A flat lid is wanted for the rear opening of an electronics housing on a machine-mounted motor; 400 a year.

Datum: the housing's rear face, origin on its axis, y up. The housing is 106.7 square, with four corner channels of 9.45 radius centred on an 88.9 square. Long screwdrivers pass along these channels, so the lid must leave them open. The housing has M4 threads 11 deep at (±28.5, ±43), and a 3 mm dowel at (0, −49.8) that stands out 2.5. A foam gasket, 1.5 thick, is glued to the lid and seats in a rebate 1 deep. Its shape differs between top and bottom, so the lid may go on one way up only.

A guard stands close behind: nothing may project. Loads are the gasket's squeeze and knocks in handling. Expect dust and splashes.

Nothing here needs more than a flat plate, so it is laser-cut from 5052 sheet, drilled and countersunk in a jig, and painted. The outline repeats the housing's section, corner channels included, and leaves out the cooling grooves.

The screw heads decide the thickness. A 90 degree countersink from 9.2 down to the 4.5 mm hole is 2.35 deep and sets the M4 heads just under the surface. In 3 mm sheet 0.65 of straight hole remains; a 2 mm sheet would be cut through by the cone.

The four screws are symmetrical and would allow the lid upside down. A single 3.2 mm hole for the dowel prevents that, and the dowel's 2.5 mm stay below the outer face.

The part in build123d (millimetres):

```python
"""Rear cover."""

import math
from build123d import *

FRAME = 106.7  # NEMA 42 square
FACE_W = 70  # each ribbed face, between the corner channels
COVER_T = 3
GROOVE_W, GROOVE_AT, RIB_R = 4, (13, 21, 29), 0.5
BOLT_SQUARE = 88.9
CHANNEL_R = (BOLT_SQUARE - FACE_W) / 2  # the channels are concentric with the bolts
CLEAR = {3: 3.4, 4: 4.5, 5: 5.5}
CSK_D = 9.2  # sinks an ISO 10642 M4 head 0.1 under the face
CORNER_A, CORNER_B = 28.5, 41.5  # one place beside each corner channel; PLATE_B below moves it outward
END_SCREWS = [(sx * CORNER_A, sy * CORNER_B) for sx, sy in ((1, 1), (-1, 1), (-1, -1), (1, -1))]
PLATE_B = 43  # the lid's M4 screws stand further out, clear of the gasket
PLATE_SCREWS = [(x, math.copysign(PLATE_B, y)) for x, y in END_SCREWS]
DOWEL_AT = (0, -49.8)
DOWEL_SLIP = 3.2


def facing(z, way):
    """The plane of an end face."""
    return Plane((0, 0, z), x_dir=(1, 0, 0), z_dir=(0, 0, way))


def body_outline(sides=(), top=()):
    """The square with its four corner channels, and grooves of the given depths."""
    with BuildSketch(mode=Mode.PRIVATE) as outline:
        Rectangle(FRAME, FACE_W)
        Rectangle(FACE_W, FRAME)
        fillet(outline.vertices().sort_by_distance((0, 0, 0))[:4], CHANNEL_R)
        for turn, depths in ((0, top), (90, sides), (180, sides), (270, sides)):
            for at, depth in zip(GROOVE_AT, depths):
                if depth:
                    with Locations(Rot(Z=turn)), Locations((-at, FRAME / 2), (at, FRAME / 2)):
                        Rectangle(GROOVE_W, 2 * depth, mode=Mode.SUBTRACT)
        fillet([v for v in outline.vertices() if max(abs(v.X), abs(v.Y)) > BOLT_SQUARE / 2 + 0.1], RIB_R)
    return outline.sketch


with BuildPart() as cover:
    extrude(body_outline(), amount=COVER_T, dir=(0, 0, -1))
    with Locations(facing(-COVER_T, -1)), Locations(*PLATE_SCREWS):
        CounterSinkHole(CLEAR[4] / 2, CSK_D / 2, counter_sink_angle=90)
    with Locations(DOWEL_AT):
        Hole(DOWEL_SLIP / 2)

result = cover.part
```
